Your part holds a capped glass tube, 16 mm in diameter and 25 g when filled, while a slide shakes it up and down. The stroke is 15 mm at 16 Hz, which gives 76 m/s² at each end.

The slide's flat top has an M4 thread on the tube's axis. At its lowest it lies 27 mm below the top of a deck, and your part moves through a 27 mm hole in that deck. It must stand well above the deck even then. The cap's skirt starts 88 mm above the tube's bottom.

A robot pushes the tube in from above and pulls it out again, with no other action to hold or free it. The glass may be wet with acid. If it breaks, about 5 mL should stay in your part and not reach the slide's guides. Keep it light, since the drive is small. 100 a year.

At the top of the stroke the tube tries to leave with 0.025 x (76 - 9.8) = 1.7 N. An O-ring in the cup can hold that and still let the robot push and pull.

I turn the cup from PVDF, which stands the acid. Acetal would save about 6 g and stands brief splashes, but strong acid attacks it in time, and a broken tube leaves a pool deep in the bore. The extra 6 g cost the drive about 0.5 N at each end of the stroke. The cup weighs about 31 g. It is 26 mm wide and 50 mm high, 0.5 mm clear of the deck's hole and 23 mm above the deck at its lowest.

The bore is 16.4 mm, with a flared mouth. A groove of 19.4 mm diameter leaves 1.7 mm for a 2 mm cord, which squeezes it by 15%. I expect at least 4 N of hold on wet glass, to be tested.

The floor is 10 mm thick and sinks the M4 screw's head below the tube. A 2 mm side vent lets air out as the tube goes in. It sits about 30 mm above the floor, so the bore has room for 6.3 mL below it. The glass of a broken tube, with a 1 mm wall, takes 1.6 mL of that, so about 4.7 mL of liquid stays, barely the 5 asked for, provided the screw's head is bedded in sealant.

The part in build123d (millimetres):

```python
"""Shaker cup."""

from build123d import *

RIGHT = (1, 0, 0)
CUT = Mode.SUBTRACT
ON_BASE = (Align.CENTER, Align.CENTER, Align.MIN)
CLEARANCE = {2.5: 2.9, 3: 3.4, 4: 4.5, 5: 5.5, 6: 6.6}
COUNTERBORE = {3: 6.5, 4: 8, 6: 11}
CUP_D = 26
CUP_BORE = 16.4
RING_GROOVE = (19.4, 6.2, 2.4)  # diameter, depth below the rim, and width
SHAKER_CUP_H, SHAKER_CUP_FLOOR, SHAKER_CUP_SEAT = 50, 10, 5.5


def seat(at, way, toward=None):
    """A place at a point, with its z axis along way and its x axis along toward."""
    return Location(Plane(origin=at, z_dir=way, x_dir=toward))


def rounds(d, length, places, mode=Mode.ADD):
    """Cylinders that stand on the places."""
    with Locations(*places):
        Cylinder(d / 2, length, align=ON_BASE, mode=mode)


def bores(d, depth, places, lead_in=0):
    """Holes that go down from the places."""
    rounds(d, depth, [place * Pos(0, 0, -depth) for place in places], CUT)
    if lead_in:
        with Locations(*[place * Pos(0, 0, -lead_in) for place in places]):
            Cone(d / 2, d / 2 + lead_in, lead_in, align=ON_BASE, mode=CUT)


def turned(*profile):
    """A solid of revolution about z, from (diameter, z) corners."""
    with BuildSketch(Plane.XZ) as half:
        Polygon(*[(d / 2, z) for d, z in profile], align=None)
    revolve(half.sketch, Axis.Z)


def groove_and_vent(rim, x=0):
    """For the O-ring that grips the tube, and for the air under the tube. The cup holds a spill below its vent."""
    rounds(RING_GROOVE[0], RING_GROOVE[2], [Pos(x, 0, rim - RING_GROOVE[1])], CUT)
    bores(2, CUP_D / 2, [seat((x + CUP_D / 2, 0, rim - RING_GROOVE[1] - 3), RIGHT)])


with BuildPart() as cup:  # turned from PVDF, which stands the acid of a broken tube
    turned((CLEARANCE[4], 0), (CUP_D, 0), (CUP_D, SHAKER_CUP_H), (CUP_BORE + 3, SHAKER_CUP_H), (CUP_BORE, SHAKER_CUP_H - 1.5), (CUP_BORE, SHAKER_CUP_FLOOR),
           (COUNTERBORE[4], SHAKER_CUP_FLOOR), (COUNTERBORE[4], SHAKER_CUP_SEAT), (CLEARANCE[4], SHAKER_CUP_SEAT))
    groove_and_vent(SHAKER_CUP_H)

result = cup.part
```
